A C20 plug needs a rigid face that guides it onto the outlet and holds three blades.
- Datum: centre of the mouth, z toward the cord; x across the narrow side.
- Outlet boss 28 × 20. Opening 29 × 21 (+0.6/−0), 20 deep.
- Blades 6 × 2, wide way along y: earth at x 4, y 0; live at x −4, y ±6.5. Round shoulders bear at z 22.5, and crimped tails, 3.2 across, go on to z 30.5.
- Line and neutral must stay apart even if a strand strays.
- A soft grip is moulded on behind. It narrows from 25 × 31.5 at z 22.5 to about 17.5 × 21 at z 45, has a flange 21.5 × 24.5 round it from z 43.5 to 51.5, and should have no thick lumps. It must not come off under 60 N.
- Cord: 8 across, from z 41.
- Outside at most 30 × 38, because of neighbouring plugs.
- 100,000 a year.

Blades 2 mm thick must stay square at 16 A, which calls for a stiff, flame-retardant plastic: glass-filled PBT, injection moulded along the axis.

The opening is 29 × 21 at the floor and opens by 0.4 toward the mouth with its draft. Walls of 1.5 to 2.5 bring the outside to 26 × 33 at most. The floor is 2.5 thick, and its slots are 0.03 smaller than the blades, which are pressed in from behind.

Three ribs, 1.5 thick at the floor and 0.9 at their ends, run back to z 49.5 inside the grip. They part earth from the live crimps and split up the soft plastic, and are notched for the cord. A cross wall, 9 long, stands between line and neutral and reaches past their tails.

The grip won't bond to PBT, so each outer rib has a ledge 18 wide that stands out 1.5. Under 60 N the soft plastic bears on 54 mm², at 1.1 MPa. Two slides in the mould form the ledges' undersides.

The model, in FreeCAD:

```python
"""Shroud."""

import math

import FreeCAD as App
import Part
from FreeCAD import Vector

DRAFT = 0.6
WALL = 1.3
PRESS = 0.03
OPENING_W, OPENING_H, OPENING_R, OPENING_DEEP = 21, 29, 1.5, 20
BLADE_W, BLADE_T, BLADE_PITCH, EARTH_OFFSET = 6, 2, 13, 8
SHROUD_W, SHROUD_H, SHROUD_R, SHROUD_L = 25.5, 32.5, 3, 22.5
RIB_X, RIB_T, RIB_EDGE = 6.4, 1.5, [(12.5, SHROUD_L), (12.3, 28), (8.5, 39), (8.2, 49.5)]  # a rib's edge is (y, z)
NOTCH_W, NOTCH_Z, BARRIER_L = 10.4, 35, 9
KEY_T, KEY_W, KEY_L, KEY_Z = 1.5, 18, 2, 25.5
RIM_R = 0.6
BLADE_XY = [(EARTH_OFFSET / 2, 0), (-EARTH_OFFSET / 2, BLADE_PITCH / 2), (-EARTH_OFFSET / 2, -BLADE_PITCH / 2)]  # earth, neutral, line

ORIGIN, X, Z = Vector(0, 0, 0), Vector(1, 0, 0), Vector(0, 0, 1)


def centred_box(width, height, length, x, y, z):
    return Part.makeBox(width, height, length, Vector(x - width / 2, y - height / 2, z))


def frustum(w1, h1, w2, h2, length):
    """A block on the XY plane, w1 by h1 at the bottom and w2 by h2 at the top."""
    wedge = Part.makeWedge(-w1 / 2, 0, -h1 / 2, -h2 / 2, -w2 / 2, w1 / 2, length, h1 / 2, h2 / 2, w2 / 2)
    return wedge.rotated(ORIGIN, X, 90)


def narrowing_block(width, height, length):
    inset = 2 * length * math.tan(math.radians(DRAFT))
    return frustum(width, height, width - inset, height - inset, length)


def widening_rounded_block(width, height, radius, length):
    """A rounded block that widens upwards, its corners quarter cones."""
    spread = length * math.tan(math.radians(DRAFT))
    inner_w, inner_h = width - 2 * radius, height - 2 * radius
    across = frustum(width, inner_h, width + 2 * spread, inner_h, length)
    parts = [frustum(inner_w, height, inner_w, height + 2 * spread, length)]
    for sx, sy, angle in [(1, 1, 0), (-1, 1, 90), (-1, -1, 180), (1, -1, 270)]:
        corner = Part.makeCone(radius, radius + spread, length, ORIGIN, Z, 90)
        parts.append(corner.rotated(ORIGIN, Z, angle).translated(Vector(sx * inner_w / 2, sy * inner_h / 2, 0)))
    return across.multiFuse(parts).removeSplitter()


def blades(oversize, z, length):
    shapes = []
    for x, y in BLADE_XY:
        circle = Part.makeCylinder((BLADE_W + oversize) / 2, length, Vector(x, y, z))
        flat = centred_box(BLADE_T + oversize, 2 * BLADE_W, length, x, y, z)
        shapes.append(circle.common(flat))
    return shapes


def shroud_shape():
    """The shroud's outside: a box, and behind it three ribs that part the crimps and keep the PVC's wall even."""
    end = RIB_EDGE[-1][1]
    shape = widening_rounded_block(SHROUD_W, SHROUD_H, SHROUD_R, SHROUD_L)
    bottom = min(shape.Faces, key=lambda face: face.CenterOfMass.z)
    shape = shape.makeFillet(RIM_R, bottom.Edges)

    # the ribs, notched for the sheath
    half = [*RIB_EDGE, (NOTCH_W / 2 + 0.2, end), (NOTCH_W / 2, NOTCH_Z)]
    outline = half + [(-y, z) for y, z in reversed(half)]
    points = [Vector(-SHROUD_W / 2, y, z) for y, z in outline]
    profile = Part.Face(Part.makePolygon(points + points[:1])).extrude(Vector(SHROUD_W, 0, 0))
    rib = narrowing_block(RIB_T, SHROUD_H, end - SHROUD_L)
    ribs = [rib.translated(Vector(x, 0, SHROUD_L)).common(profile) for x in (-RIB_X, 0, RIB_X)]

    # a barrier between line and neutral
    barrier = narrowing_block(RIB_X, WALL, BARRIER_L).translated(Vector(-RIB_X / 2, 0, SHROUD_L))

    # two ledges key into the body
    key_x = RIB_X + (RIB_T / 2 + KEY_T) / 2
    keys = [centred_box(RIB_T / 2 + KEY_T, KEY_W, KEY_L, x, 0, KEY_Z) for x in (-key_x, key_x)]

    return shape.multiFuse(ribs + [barrier] + keys).removeSplitter()


def opening():
    """The shroud's room for the outlet's boss."""
    block = widening_rounded_block(OPENING_W, OPENING_H, OPENING_R, OPENING_DEEP)
    # the wide end is the mouth
    return block.rotated(ORIGIN, X, 180).translated(Vector(0, 0, OPENING_DEEP))


result = shroud_shape().cut(opening())
for blade in blades(-PRESS, OPENING_DEEP, SHROUD_L - OPENING_DEEP):
    result = result.cut(blade)
result = result.removeSplitter()
Part.show(result)
```
